We need a part that lifts oil from a shallow sump to the ball bearings of a vacuum pump. It turns with a 20 mm shaft at 6,000 rpm, and there is one at each end of that shaft.

Measure from the end plate's face, outward. A 27 mm spacer on the shaft ends at 7 mm, and a 28 mm shim ring begins at 8 mm; the shaft nut clamps whatever lies between them. Heads of the bearing retainer's screws reach 6.2 mm, and at one end gears begin at 9 mm. The oil space has a radius of 39 mm round the shaft. The oil stands 30 mm below the shaft's axis at one end and 33 mm at the other. The bearing lies behind the retainer, whose opening is 39 mm across. Yearly need: 3,000.

The gap in the clamped stack is 1 mm, so the part is a flat disc of 1 mm sheet. It clears the screw heads by 0.8 mm and the gears by 1 mm.

Its diameter follows from the oil. At 74 mm the rim dips 7 mm at one end and 4 mm at the other, and still clears the wall of the oil space by 2 mm. A rim of 66 mm or less would miss the lower level altogether.

A solid disc would screen the bearing from the spray thrown up on its far side. Six 8 mm holes on a 50 mm circle let oil through toward the retainer's opening. The bore is 20.2 mm, an easy slide on the shaft, because the nut's clamping carries the small drag.

Mild steel DC01 is enough for a disc that carries only its own weight. It is laser-cut, which needs no tool, then tumbled to take off the burr.

CAD program (FreeCAD, mm):

```python
"""Oil thrower. Its rim dips in the oil, and the holes let the spray through to the bearings.
z = 0 is its face on the spacer, 7 mm from the end plate's face, and z runs outward."""

import math
import FreeCAD as App
import Part
from FreeCAD import Vector

JOURNAL_D = 20
THROWER_D = 74
THROWER_T = 1


def polar(radius, degrees):
    return Vector(radius * math.cos(math.radians(degrees)), radius * math.sin(math.radians(degrees)), 0)


def bolt_circle(d, count):
    return [polar(d / 2, 360 * k / count) for k in range(count)]


thrower = Part.makeCylinder(THROWER_D / 2, THROWER_T)
bore = Part.makeCylinder((JOURNAL_D + 0.2) / 2, THROWER_T)
holes = [Part.makeCylinder(8 / 2, THROWER_T, place) for place in bolt_circle(50, 6)]

result = thrower.cut([bore, *holes])
Part.show(result)
```
